Two arm links, 180 across, meet face to face, and a two-piece clamp must pull them together; you design the half, and two alike make a clamp. Volume: 600 a year.

Measured from the mating plane and the common axis, each link has a lip of radius 72.5, 3.9 thick at its rim. Its back slopes at 15° down to a neck of radius 68.5. The links' full diameter begins again 8 from the plane on each side. A rubber band 1.5 thick goes over the clamp and should end flush with the links.

Dowels carry the twist. The clamp resists bending, at worst 1080 N m when a brake stops the arm. Fitters open it in the field with hand tools, from outside, with the band rolled aside.

Bending tries to open the joint at one edge. To keep it shut, the lips need a pull of about 2 × 1080 / 0.071 = 30 kN. A V groove makes that from two small screws. An M6 at 7.5 N m pulls 6.25 kN; round the ring, on greased 15° flanks with a friction of 0.15, it becomes about 45 kN. Dry, at about 0.6, it would be only 19 kN and the joint could open, so fitters must grease the flanks each time they close the clamp.

The groove touches only the flanks: it clears the lips' rims by 1 mm and the neck by 0.7. A gap of 4 between the halves leaves room to tighten.

Each half has a pocket for a screw head at one end and a thread at the other, so both are the same part. The pocket is 11 wide and leaves 2.8 to the groove. The mean stress beside it is about 50 MPa, with bending on top, so I choose 7075.

It is turned as a ring, 177 across and 15 wide, which gives true cones, and then split.

The model, in OpenSCAD:

```openscad
/* Large clamp half. Both halves are alike: the screw's head lies in a pocket at one end, and the other end is tapped. */

$fn = 96;
eps = 0.01;

PITCH = 1;  // M6, ISO 261 coarse
TAP_DRILL = 5;
CLEAR = 6.6;  // ISO 273 medium
LEAD_IN = 0.5;
CLAMP_W = 15;
CLAMP_GAP = 4;
FLAT_RING_T = 1.5;
LIP_T = 3.9;
LIP_ANGLE = 15;

r = 90;
lip_r = 72.5;
neck_r = 68.5;
clamp_screw = 6;
clamp_screw_l = 20;
clamp_screw_r = 81.5;
clamp_seat = 7;
clamp_pocket = 11;
clamp_relief = 1;


module clamp_section() {
    bore = neck_r + 0.7;
    root = lip_r + clamp_relief;
    slope = tan(LIP_ANGLE);
    rim = r - FLAT_RING_T;
    half = [
        [root, LIP_T - clamp_relief * slope],
        [bore, LIP_T + (lip_r - bore) * slope],
        [bore, CLAMP_W / 2],
        [rim - LEAD_IN, CLAMP_W / 2],
        [rim, CLAMP_W / 2 - LEAD_IN]
    ];
    polygon(concat(half, [for (k = [len(half) - 1 : -1 : 0]) [half[k][0], -half[k][1]]]));
}

// A blind hole along z that ends in the drill's point.
module tapped(m, thread) {
    depth = thread + 3 * PITCH;
    drill_r = TAP_DRILL / 2;
    rotate_extrude()
        polygon([
            [0, -eps], [m / 2, -eps], [m / 2, thread], [drill_r, thread],
            [drill_r, depth], [0, depth + drill_r * tan(20)]
        ]);
}

module clamp_holes() {
    y = CLAMP_GAP / 2;
    translate([clamp_screw_r, y - eps, 0])
        rotate([-90, 0, 0])
            cylinder(d = CLEAR, h = clamp_seat - y + 2 * eps);
    translate([-clamp_screw_r, y, 0])
        rotate([-90, 0, 0])
            tapped(clamp_screw, clamp_screw_l - clamp_seat + 1);
}

// The screw head's pocket, open to the outside.
module pocket() {
    translate([clamp_screw_r, clamp_seat, 0])
        rotate([-90, 0, 0])
            linear_extrude(r)
                hull()
                    for (x = [0, 20])
                        translate([x, 0])
                            circle(d = clamp_pocket);
}

difference() {
    rotate_extrude($fn = 360)
        clamp_section();
    translate([-r - 1, -r - 1, -CLAMP_W])
        cube([2 * (r + 1), r + 1 + CLAMP_GAP / 2, 2 * CLAMP_W]);
    pocket();
    clamp_holes();
}
```
